- Closes one end of a rover's battery tub and carries the battery's dock, a cooling fan and a lamp socket.
- Datum: middle of the tub floor's underside, at the end face.
- Tub, folded 3 mm aluminium 5052: 196 mm wide at the floor, 7 mm outer fold radius, walls leaning out 14°. Its top edge is 150 mm up, where a frame tube crosses. The end's top edge is welded to this tube, flush with it on the inside.
- Dock, inside: four M5 threads at ±44 mm across, 40.5 and 66.5 mm up. The dock fills ±54 mm across, up to 105 mm, where its leads leave upward.
- A 9 kg battery is pushed home against the dock.
- Fan: 40 mm square, inside, screws on a 32 mm square; its 42 mm square filter goes outside.
- Lamp socket: M12 thread, 16 mm flange inside.
- Dust and dripping water outside.
- 40 a year.

The plate has to join the tub all round without a leak, so I use the tub's own alloy and gauge, 5052 at 3.04 mm, and weld it. Its outline follows the tub's outer section, including the 7 mm corners, so the seam runs along matching edges. One laser cut makes the outline and every hole; nothing needs bending.

The four dock holes are 5.5 mm for M5. The dock takes the middle up to 105 mm and its leads rise from there, so the fan goes beside them, centred 87 mm across and 124 mm up. There its lower edge is at 104 mm, and the filter's top, at 145 mm, is 4.9 mm below the frame tube. The air hole is 36 mm, with four 3.4 mm screw holes round it. The lamp socket gets a 12.2 mm hole 128 mm up, 45 mm to the other side of the middle, clear of the fan.

The weld between plate and frame tube sets the fan's height: it is a fillet of about 3 mm on the outside. With the fan 4 mm higher, wholly above the dock, the filter would leave the weld 0.9 mm and land on it. At 124 mm the fan reaches 1 mm below the dock's top, but passes the dock 13 mm to the side.

The model, in build123d:

```python
"""Dock end. X runs across and Y up, with y = 190 at the underside of the tub's floor; the face that lies on the tub is z = 0."""

from math import cos, radians, tan
from build123d import *

def mirrored(half):
    """The corners of an outline that is symmetric about its upright axis."""
    return [*half, *[(-x, *rest) for x, *rest in reversed(half)]]


def grid(x, y):
    return [(sx * x, sy * y) for sx in BOTH for sy in BOTH]


SHEET = 3.04
DECK_T = 4.76
TUBE_H = 50.8
CLEAR = {3: 3.4, 4: 4.5, 5: 5.5, 6: 6.6, 8: 9, 10: 11}  # ISO 273, medium
BOTH = (-1, 1)
SHELL_TOP = 400
SHELL_BOTTOM = 187
SHELL_WALL = 3
ARCH_FOOT_Y = 98
ARCH_LEAN = 14
DECK_TOP = SHELL_TOP - SHELL_WALL
DECK_Z = DECK_TOP - DECK_T
RIVET_NUT_T = 1.5
FRAME_TOP = DECK_Z - RIVET_NUT_T
FRAME_Z = FRAME_TOP - TUBE_H
TUB_Z, TUB_BEND_R = SHELL_BOTTOM + SHELL_WALL, 4
FLOOR_Z = TUB_Z + SHEET
LAMP_SOCKET_AT, LAMP_SOCKET_HOLE = (-45, 318), 12.2
BATTERY = (380, 160, 75)
GUIDE_T = 13
BATTERY_Z = FLOOR_Z + GUIDE_T
BATTERY_MIDDLE = BATTERY_Z + BATTERY[2] / 2
DOCK_SCREWS = [(y, BATTERY_MIDDLE + z) for y, z in grid(44, 13)]
FAN_PITCH = 32
FAN_BORE = 36
FAN_AT = (87, 314)  # keeps the filter off the weld under the frame tube


def outline(corners, plane=Plane.XY):
    """A closed outline; a corner with a third number is rounded to that radius."""
    with BuildSketch(plane) as shape:
        with BuildLine():
            Polyline(*[corner[:2] for corner in corners], close=True)
        make_face()
        for x, y, radius in (corner for corner in corners if len(corner) == 3):
            fillet(shape.vertices().sort_by_distance((x, y, 0))[0], radius)
    return shape.sketch


def tub_wall_y(z, out=0):
    """The outside of the tub's leaning wall, or a face that stands off it by out."""
    return ARCH_FOOT_Y + (z - TUB_Z) * tan(radians(ARCH_LEAN)) + out / cos(radians(ARCH_LEAN))


def fan_screws():
    return [(FAN_AT[0] + x, FAN_AT[1] + y) for x, y in grid(FAN_PITCH / 2, FAN_PITCH / 2)]


screws = DOCK_SCREWS
hole = CLEAR[5]

with BuildPart() as end:
    extrude(outline(mirrored([(ARCH_FOOT_Y, TUB_Z, TUB_BEND_R + SHEET), (tub_wall_y(FRAME_Z), FRAME_Z)])), SHEET, dir=(0, 0, 1))
    for places, diameter in (([LAMP_SOCKET_AT], LAMP_SOCKET_HOLE), ([FAN_AT], FAN_BORE), (fan_screws(), CLEAR[3]), (screws, hole)):
        with Locations(*places):
            Hole(diameter / 2)

result = end.part
```
